This is the right side wall of a small cardboard robot's body. It carries the servo that swings the arm.

Measure from the wall's lower front corner. The front and rear frames butt against its edges, 75 mm apart. The top plate lies on it at 94.5 mm, and the 1.5 mm floor butts against the inside at the bottom.

The servo axle must come out 34.5 mm back and 76 mm up. The servo case is 16 mm wide and 24 mm tall, with its axle 4 mm above the case's middle. An ear 8 mm long at each end, above and below, must bear on the inside of the wall while the case passes through. The servo stalls at 0.09 N m, and its gears bind if the case is squeezed.

Two 0.8 mm leads with crimped contacts also come in from the arm, about 13.5 mm behind the axle. Dry indoor use. We need 50 a year.

The neighbours set the outline at 75 x 94.5 mm. I cut it by laser from 1.5 mm E-flute board, since 50 a year won't pay for a die.

The servo opening is 16.4 x 24.4 mm, centred 72 mm up. The 0.4 mm of play keeps the card from squeezing the gears. The opening is only as long as the case, so the ears above and below land on solid board. At stall the case pushes on the opening with about 0.09 / 0.024 = 3.8 N, which is little for a card edge backed by glue at the ears. Above the opening 10.3 mm of board remains.

The leads get an upright slot, 7 x 4 mm, level with the axle and 48 mm from the front edge. The contacts pass through it one after the other, and 3.3 mm of board is left between slot and servo.

CAD program (FreeCAD, mm):

```python
"""Servo wall. The origin is the middle of its inner face, x runs to the rear and y up; the lower front corner is at (-37.5, -47.25)."""

import FreeCAD as App
import Part
from FreeCAD import Vector

BOARD = 1.5  # kraft E-flute board; the flutes between its two liners are drawn solid
SERVO_L = 24
SERVO_W = 16
SERVO_OFFSET = 4  # axle from the middle of the case
SERVO_PLAY = 0.4  # in the seats, so that they don't bind the gears
FOOT_H = 17
BODY_H = 96
BODY_D = 78
WALL_H = BODY_H - BOARD
WALL_D = BODY_D - 2 * BOARD
TOP_Z = FOOT_H + BODY_H
SHOULDER_Y = 36
SHOULDER_Z = TOP_Z - 20
TOUCH_HOLE, TOUCH_SLOT, TOUCH_R = 4, 7, 12

axle = Vector(SHOULDER_Y - BODY_D / 2, SHOULDER_Z - FOOT_H - WALL_H / 2, 0)
wall = Part.makeBox(WALL_D, WALL_H, BOARD, Vector(-WALL_D / 2, -WALL_H / 2, 0))

seat_w = SERVO_W + SERVO_PLAY
seat_l = SERVO_L + SERVO_PLAY
seat = Part.makeBox(seat_w, seat_l, BOARD, axle - Vector(seat_w / 2, SERVO_OFFSET + seat_l / 2, 0))

c = axle + Vector(TOUCH_R + BOARD, 0, 0)
r = TOUCH_HOLE / 2
h = TOUCH_SLOT / 2 - r  # middle of the slot to the centres of its ends
slot = Part.Wire([
    Part.LineSegment(c + Vector(r, -h, 0), c + Vector(r, h, 0)).toShape(),
    Part.Arc(c + Vector(r, h, 0), c + Vector(0, h + r, 0), c + Vector(-r, h, 0)).toShape(),
    Part.LineSegment(c + Vector(-r, h, 0), c + Vector(-r, -h, 0)).toShape(),
    Part.Arc(c + Vector(-r, -h, 0), c + Vector(0, -h - r, 0), c + Vector(r, -h, 0)).toShape(),
])
touch = Part.Face(slot).extrude(Vector(0, 0, BOARD))

result = wall.cut(seat).cut(touch)
Part.show(result)
```
